This part holds the end stop for a robot's main turning axis. A 32 mm rod lies level, 266 mm from that axis and square to the radius. A slider 50 mm square runs on it, 63 mm either way from the middle, and reaches 30 mm below the rod's axis. Beyond it at each end come a 16 mm buffer and a crush sleeve, 50 mm across and 85 mm long, which pushes on the housing with up to 60 kN in a crash.

The housing sits on an iron roof 17 mm thick, 47 mm below the rod's axis. Along the rod, this roof reaches only 118 mm either way from the middle. The column turns 28 mm above that axis, and its flange, of 214 mm radius, starts 16 mm above it. A 6 mm zeroing pin comes down 60 mm inward of the rod and 108 mm to one side, tilted by 2°. The sleeves must be renewable.

A crash pushes along the rod, so the housing is a trough with a post at each end, in one piece of ductile iron. It is sand cast, then milled underneath, in the trough and in the rod's bores.

The post faces stand 189 mm from the middle: 63 + 25 + 16 + 85. Each post is about 103 mm wide and 27 mm thick where it leaves the floor. With 60 kN acting 31 mm above that, it sees 1,860 N m / 12.9 cm³ = 144 MPa. The posts stand beyond the roof, so the trough alone carries them there. Its section is 34.5 cm², with its centroid 33 mm under the rod's axis and a modulus of 15.7 cm³ at the tops of the walls, which see 60,000 / 3,450 + 1,970 N m / 15.7 cm³ = 143 MPa.

Two 16 mm dowels carry the thrust into the roof at 60,000 / 402 = 149 MPa in shear. The four M12 screws hold the housing down: 60 kN acting 47 mm above the roof tips it about the roof's edge with 2,820 N m. The far pair, 202 mm from that edge, holds this with 2,820 / 0.202 / 2 = 7,000 N each, well under the 40 kN or so to which an M12 of class 8.8 is tightened. The trough's floor lies 1 mm under the slider and keeps it upright. The posts end 26 mm above the rod's axis, 2 mm under the column. A boss outside the flange's circle has the zeroing hole. One M8 screw locks the rod, which slides out sideways when the sleeves are changed.

The model, in FreeCAD:

```python
"""Stop housing. Z is the robot's main turning axis, and the rod lies along Y at x = -266, z = 212."""

import math
import FreeCAD as App
import Part
from FreeCAD import Vector

X, Y, Z = Vector(1, 0, 0), Vector(0, 1, 0), Vector(0, 0, 1)
CLEAR = {3: 3.4, 4: 4.5, 5: 5.5, 6: 6.6, 8: 9, 10: 11, 12: 13.5, 16: 17.5, 20: 22}


def polar(radius, angle):
    return radius * math.cos(math.radians(angle)), radius * math.sin(math.radians(angle))


def corners(u, v, *radius):
    return [(u, v, *radius), (-u, v, *radius), (-u, -v, *radius), (u, -v, *radius)]


def both_sides(half):
    """Points, followed by their mirror images in u = 0."""
    return [*half, *((-p[0], *p[1:]) for p in half[::-1] if p[0])]


ZERO = {"A1": -40}
DRAFT = 2  # degrees, on all castings
SLOPE = math.tan(math.radians(DRAFT))
SNOUT_TOP = 168
STOP_ROD_X, STOP_ROD_Z, STOP_ROD_D, STOP_ROD_PLAY = -266, 212, 32, 0.25
SLIDER_HALF = 25
SLIDER_TRAVEL = 63
A1_BUFFER_T = 16
CRUSH_LENGTH = 85
POST_FACE = SLIDER_TRAVEL + SLIDER_HALF + A1_BUFFER_T + CRUSH_LENGTH
A1_STOP_SEAT, A1_STOP_FLOOR, A1_STOP_WALL, A1_STOP_TOP, A1_STOP_END = SNOUT_TOP - 3, 181, 200, 238, POST_FACE + 28
A1_STOP_EDGE, A1_STOP_TROUGH, A1_STOP_POST, A1_STOP_SCREWS, A1_STOP_PINS = ([(STOP_ROD_X + u, *rest) for u, *rest in points] for points in (
    corners(70, A1_STOP_END, 8), corners(37, POST_FACE, 11), both_sides([(52, POST_FACE - 5, 4), (52, A1_STOP_END, 8)]), corners(54, 84), [(0, -50), (0, 50)]))
A1_ZERO_BOSS = [(-226, 98, 6), (-196, 98, 6), (-196, 124, 6), (-226, 124, 6)]
GAUGE_LUG = polar(236, 112)
GAUGE_Z = 339


def block(points, start, end, slope=0.0):
    """A block with rounded corners (x, y, radius), given at the seat, that narrows upward by the slope."""
    x1, x2 = min(p[0] for p in points), max(p[0] for p in points)
    y1, y2 = min(p[1] for p in points), max(p[1] for p in points)
    low, high = (start - A1_STOP_SEAT) * slope, (end - A1_STOP_SEAT) * slope
    # A wedge narrows along its y, so it is drawn lying down and then stood up
    solid = Part.makeWedge(x1 + low, start, -y2 + low, -y2 + high, x1 + high,
                           x2 - low, end, -y1 - low, -y1 - high, x2 - high)
    solid.rotate(Vector(0, 0, 0), X, 90)
    for x, y, radius in points:
        corner = Vector(x, y, (start + end) / 2)
        upright = [e for e in solid.Edges if e.BoundBox.ZLength > end - start - 0.01 and len(e.Vertexes) == 2]
        edge = min(upright, key=lambda e: (e.CenterOfMass - corner).Length)
        solid = solid.makeFillet(radius, [edge])
    return solid


def stop_housing_skin():
    """A trough with a post at each end"""
    other_post = [(x, -y, r) for x, y, r in A1_STOP_POST[::-1]]
    skin = block(A1_STOP_EDGE, A1_STOP_SEAT, A1_STOP_WALL, SLOPE)
    for edge in (A1_STOP_POST, other_post, A1_ZERO_BOSS):
        skin = skin.fuse(block(edge, A1_STOP_WALL, A1_STOP_TOP, SLOPE)).removeSplitter()
    return skin.cut(block(A1_STOP_TROUGH, A1_STOP_FLOOR, A1_STOP_TOP + 1))


def zero_hole():
    """At its axis's angle in ZERO, a 6 mm pin drops into it through the gauge cartridge."""
    depth, drill_d = 9.5, 5.75
    tip = 0.3 * drill_d
    hole = Part.makeCylinder(3, depth + 0.5, Vector(0, 0, -depth))
    hole = hole.fuse(Part.makeCone(0, drill_d / 2, tip, Vector(0, 0, -depth - tip)))
    turn = App.Placement(Vector(0, 0, 0), App.Rotation(Z, -ZERO["A1"]))
    gauge = App.Placement(Vector(*GAUGE_LUG, GAUGE_Z), App.Rotation(X, -DRAFT))
    drop = App.Placement(Vector(0, 0, A1_STOP_TOP - GAUGE_Z), App.Rotation())
    return hole.transformed((turn * gauge * drop).toMatrix())


housing = stop_housing_skin()
housing = housing.cut(Part.makeCylinder((STOP_ROD_D + STOP_ROD_PLAY) / 2, 2 * A1_STOP_END, Vector(STOP_ROD_X, -A1_STOP_END, STOP_ROD_Z), Y))

# screws, with counterbores
for x, y in A1_STOP_SCREWS:
    housing = housing.cut(Part.makeCylinder(CLEAR[12] / 2, A1_STOP_WALL - A1_STOP_SEAT + 1, Vector(x, y, A1_STOP_SEAT - 0.5)))
    housing = housing.cut(Part.makeCylinder(22 / 2, 2.5, Vector(x, y, A1_STOP_WALL - 2)))

# pins
for x, y in A1_STOP_PINS:
    housing = housing.cut(Part.makeCylinder(16 / 2, A1_STOP_FLOOR - A1_STOP_SEAT + 1, Vector(x, y, A1_STOP_SEAT - 0.5)))

# lock
housing = housing.cut(Part.makeCylinder(8 / 2, 12, Vector(STOP_ROD_X, POST_FACE + 13, A1_STOP_TOP - 11.5)))

# zero
housing = housing.cut(zero_hole())

result = housing
Part.show(result)
```
